A lifting gripper hangs from an M12 eye that a lead screw shifts 212 mm along the inside of its top arm, and this part carries the eye. The arm is 70 mm wide and 66 mm high inside, with a 32 mm wide slot in its roof; measured from the roof's underside, the 16 mm screw's axis is 44 mm down, and its bronze nut is 28 mm square and 24 mm long. The eye pulls upward with 1.2 kN, the nut pushes with 236 N, or 340 N at the motor's peak, and must never carry the lift, and bought glide buttons, 2 mm high on 5 mm pegs, run against the roof. One per gripper, 60 a year.

The lift must go from eye to roof without touching the screw. So the part is an aluminium saddle, 44 x 68 x 63 mm, that straddles screw and nut from above.

A 19 mm way clears the screw. A cross slot, 24.1 mm long, holds the nut with 0.1 mm of play along the screw, but lets it float sideways and leaves 1.5 mm above it. The nut can push but cannot be lifted.

Above the nut, 26.5 mm of solid metal takes the M12 thread. Six buttons share 1.2 kN, 200 N each. They sit 29 mm from the centre, close to the arm's side walls, where the slotted roof bends least.

The saddle has 1 mm of play at each side and below. It is sawn from 70 mm square bar, which would not enter the arm as bought, so the outside is milled to 68 x 63 mm as well as the two ways; then it is anodised.

The model, in build123d:

```python
"""Slider. x runs along the arm; z = 0 is the saddle's top face, 2 mm below the roof's underside. FRAME_TOP and SPINDLE_Z are heights above the pallet on which the gripper stands."""

from build123d import *

FRAME_TOP = 1130
FRAME_DEPTH = 80
ARM_HALF = 35
WEB_T = 2
WEB_INSET = 5
WEB_TOP = FRAME_TOP - WEB_INSET
WEB_LOW = FRAME_TOP - FRAME_DEPTH + WEB_INSET
ARM_ROOM = WEB_TOP - WEB_LOW - 2 * WEB_T
SLIDER_L, SLIDER_PLAY, GLIDE_T, GLIDE_PEG = 44, 1, 2, 5
SLIDER_TOP, SLIDER_H = WEB_TOP - WEB_T - GLIDE_T, ARM_ROOM - GLIDE_T - SLIDER_PLAY
GLIDES = [(x, y) for x in (-15, 0, 15) for y in (-29, 29)]  # close to the side plates, which take the load
SPINDLE_Z = 1079
SPINDLE_WAY = 19
LEAD_NUT_L, LEAD_NUT_W, LEAD_NUT_PLAY, LEAD_NUT_FLOAT = 24, 28, 0.1, 1.5  # the nut floats across the screw, which so bears none of the lifted weight
Z = Vector(0, 0, 1)
ON = (Align.CENTER, Align.CENTER, Align.MIN)
UNDER = (Align.CENTER, Align.CENTER, Align.MAX)
CUT = Mode.SUBTRACT


def level(spots, z, about=(0, 0)):
    return [(about[0] + x, about[1] + y, z) for x, y in spots]


def bosses(spots, way, diameter, length, mode=Mode.ADD):
    with Locations(*[Plane(spot, z_dir=way).location for spot in spots]):
        Cylinder(diameter / 2, length, align=ON, mode=mode)


def holes(spots, way, diameter, depth):
    bosses(spots, way, diameter, depth, CUT)


def block(x, y, z, mode=Mode.ADD):
    with Locations((x[0], y[0], z[0])):
        Box(x[1] - x[0], y[1] - y[0], z[1] - z[0], align=Align.MIN, mode=mode)


def span(size, middle=0):
    return (middle - size / 2, middle + size / 2)


axis = SPINDLE_Z - SLIDER_TOP
with BuildPart() as slider:
    Box(SLIDER_L, 2 * (ARM_HALF - SLIDER_PLAY), SLIDER_H, align=UNDER)
    block(span(SLIDER_L), span(SPINDLE_WAY), (-SLIDER_H, axis + SPINDLE_WAY / 2), CUT)
    block(span(LEAD_NUT_L + LEAD_NUT_PLAY), span(2 * ARM_HALF), (-SLIDER_H, axis + LEAD_NUT_W / 2 + LEAD_NUT_FLOAT), CUT)
    holes([(0, 0, 0)], -Z, 12, -axis)
    holes(level(GLIDES, 0), -Z, GLIDE_PEG, 8)

result = slider.part
```
